- Closes one end of a robot's water spray bar and holds the bar to a side plate.
- Bar: aluminium 6061 tube, 25 mm outside and 21 mm inside, ending 6 mm short of the plate. The joint to it is permanent and watertight at 6 bar.
- Plate: 6 mm thick, with a 6.6 mm hole on the bar's axis and a 3 mm hole 8.5 mm below it. A 10 mm long spring pin sits flush in the plate's outer face.
- The pin fixes the bar's rotation, so the spray keeps its angle.
- The side plate must come off without disturbing the watertight joint.
- Outdoors, constantly wet.
- Two per robot, 400 a year.

Water pressure pushes the plug out with 0.6 MPa × 346 mm² = 208 N, and the joint must never leak. Welding meets both needs, so the plug is 6061 like the tube, turned from bar.

A 20.8 mm spigot, 16 mm long, centres it in the 21 mm bore. The 25 mm head matches the tube's outside for an all-round weld, and its 6 mm thickness fills the gap to the plate.

The plate is held by one M6 screw in a blind thread, 12 mm deep. Even the drill's point stops more than 5 mm short of the wet end, so the screw needs no seal.

One central screw can't stop the bar turning. A 3.1 mm hole, 8.5 mm off centre, takes the 4 mm of spring pin that stands out of the plate. It is 4.5 mm deep and ends inside the head. A welding jig picks up this hole to set the plug's angle to the nozzles.

The model, in build123d:

```python
"""Bar plug. Welded into each end of the spray bar, in a jig that clocks it by its pin hole; z = 0 is the tube's end."""

from functools import cache
from build123d import *

EDGE = 0.5  # lead-in on turned corners
PITCH = {3: 0.5, 4: 0.7, 5: 0.8, 6: 1, 8: 1.25}
BAR_D = 25
BAR_WALL = 2
PLUG_T, PLUG_L, PLUG_THREAD = 6, 16, 12  # end plugs of the spray bar
BAR_PIN_DROP = 8.5
BAR_PIN_HOLE = (3.1, 4.5)


def outline(corners):
    """A closed sketch through corners (x, y) or (x, y, radius)."""
    area = sum(a[0] * b[1] - b[0] * a[1] for a, b in zip(corners, [*corners[1:], corners[0]]))
    with BuildSketch() as sketch:
        Polygon(*[c[:2] for c in (corners if area > 0 else corners[::-1])], align=None)
        for x, y, radius in (c for c in corners if len(c) > 2):
            fillet(sketch.vertices().sort_by_distance((x, y, 0))[0], radius)
    return sketch.sketch


def half_section(start, steps, bore=(), edge=EDGE):
    """Half the section of a round piece along z. steps and bore are (diameter, up to z) from start; outer corners get a lead-in."""
    def side(rows):
        starts = [start, *(z for _, z in rows)]
        return [p for (d, z1), z0 in zip(rows, starts) for p in (Vector(d / 2, z0), Vector(d / 2, z1))]

    loop, corners = side(steps) + side(bore or [(0, steps[-1][1])])[::-1], []
    for before, here, after in zip([loop[-1], *loop], loop, [*loop[1:], loop[0]]):
        come, go = here - before, after - here
        if edge and here.X > 0 and come.cross(go).Z > 0 and min(come.length, go.length) > 2.2 * edge:
            corners += [here - come.normalized() * edge, here + go.normalized() * edge]
        else:
            corners.append(here)
    return Plane.XZ * outline([(p.X, p.Y) for p in corners])


@cache
def tapped(d, depth):
    """A blind tapped hole from z = 0 down, with the drill's run-out and point."""
    core, drilled = (d - PITCH[d]) / 2, depth + 3 * PITCH[d]
    with BuildPart() as hole:
        revolve(Plane.XZ * outline([(0, 0), (d / 2, 0), (d / 2, -depth), (core, -depth), (core, -drilled), (0, -drilled - 0.6 * core)]), Axis.Z)
    return hole.part


def holes(*rows):
    """A sketch of round holes; each row is (diameter, centres)."""
    with BuildSketch() as sketch:
        for d, centres in rows:
            with Locations(*centres):
                Circle(d / 2)
    return sketch.sketch


with BuildPart() as plug:
    revolve(half_section(-PLUG_L, [(BAR_D - 2 * BAR_WALL - 0.2, 0), (BAR_D, PLUG_T)]), Axis.Z)
    with Locations((0, 0, PLUG_T)):
        add(tapped(6, PLUG_THREAD), mode=Mode.SUBTRACT)
    extrude(Plane.XY.offset(PLUG_T) * holes((BAR_PIN_HOLE[0], [(-BAR_PIN_DROP, 0)])), -BAR_PIN_HOLE[1], mode=Mode.SUBTRACT)

result = plug.part
```
